- Two of these hold a 15 kg battery down on a robot's steel floor. 600 a year.
- The battery's case has a shallow band for each, 31 wide. Across the band the case is 395.4 wide and 148 high; beside it, 400 and 150.
- The floor has M5 threads 430 apart, centred on the battery.
- On one of the two stands a fuse block with a main switch, held by two M4 press-in studs 148 apart along the strap. Their heads must not dent the case.
- Nothing may stand above the battery's top but the fuse block.
- The robot stops at up to 1.3 m/s².
- Fitted from above; indoors.

The holding force is small: 15 kg × 1.3 m/s² is 20 N for both straps. What matters is fit, and a firm base for the switch.

Each strap is a hat of 2 mm DC01, laser cut, bent four times and powder coated. It is 30 wide, so it drops into its band with 0.5 on each side and keeps the battery from sliding lengthwise. Inside, it measures 396 × 148. That is 0.3 of room at each flank and none on top. Its outer top is then level with the battery's.

The feet turn outward, with 5.5 mm holes 430 apart, where a key reaches them from above. Two 4 mm holes in the top take the studs, whose heads press in flush. Both straps have these holes, so there is only one piece to make and either fits either place.

CAD program (CadQuery, mm):

```python
"""Battery strap."""

import cadquery as cq

CLEAR = {3: 3.4, 4: 4.5, 5: 5.5, 6: 6.6, 8: 9}
SHEET_T = 2
BATTERY = (200, 400, 150)
STRAP_W = 30
STRAP_SCREW = 215
STRAP_END = 224
BEND_R = 2  # inside of the bends
FUSE_STUDS = 148

SIDES = (-1, 1)  # left, right

x, top = BATTERY[1] / 2, BATTERY[2]
section = [
    (-STRAP_END, 0),
    (-STRAP_END, SHEET_T),
    (-x, SHEET_T),
    (-x, top),
    (x, top),
    (x, SHEET_T),
    (STRAP_END, SHEET_T),
    (STRAP_END, 0),
    (x - SHEET_T, 0),
    (x - SHEET_T, top - SHEET_T),
    (-x + SHEET_T, top - SHEET_T),
    (-x + SHEET_T, 0),
]


def at_bend(edge):
    """True for the edges away from the free ends of the feet."""
    return abs(edge.Center().x) < STRAP_SCREW


def on_outside(edge):
    """True for the edges level with the underside of the feet or the top of the strap."""
    return edge.Center().z < SHEET_T / 2 or edge.Center().z > top - SHEET_T / 2


strap = (
    cq.Workplane("XZ")
    .polyline(section)
    .close()
    .extrude(STRAP_W / 2, both=True)
    # bends
    .edges("|Y")
    .filter(lambda e: at_bend(e) and not on_outside(e))
    .fillet(BEND_R)
    .edges("|Y")
    .filter(lambda e: at_bend(e) and on_outside(e))
    .fillet(BEND_R + SHEET_T)
    # screw holes in the feet, stud holes in the top
    .copyWorkplane(cq.Workplane("XY", origin=(0, 0, top)))
    .pushPoints([(s * STRAP_SCREW, 0) for s in SIDES])
    .hole(CLEAR[5])
    .copyWorkplane(cq.Workplane("XY", origin=(0, 0, top)))
    .pushPoints([(s * FUSE_STUDS / 2, 0) for s in SIDES])
    .hole(4)
)

result = strap
```
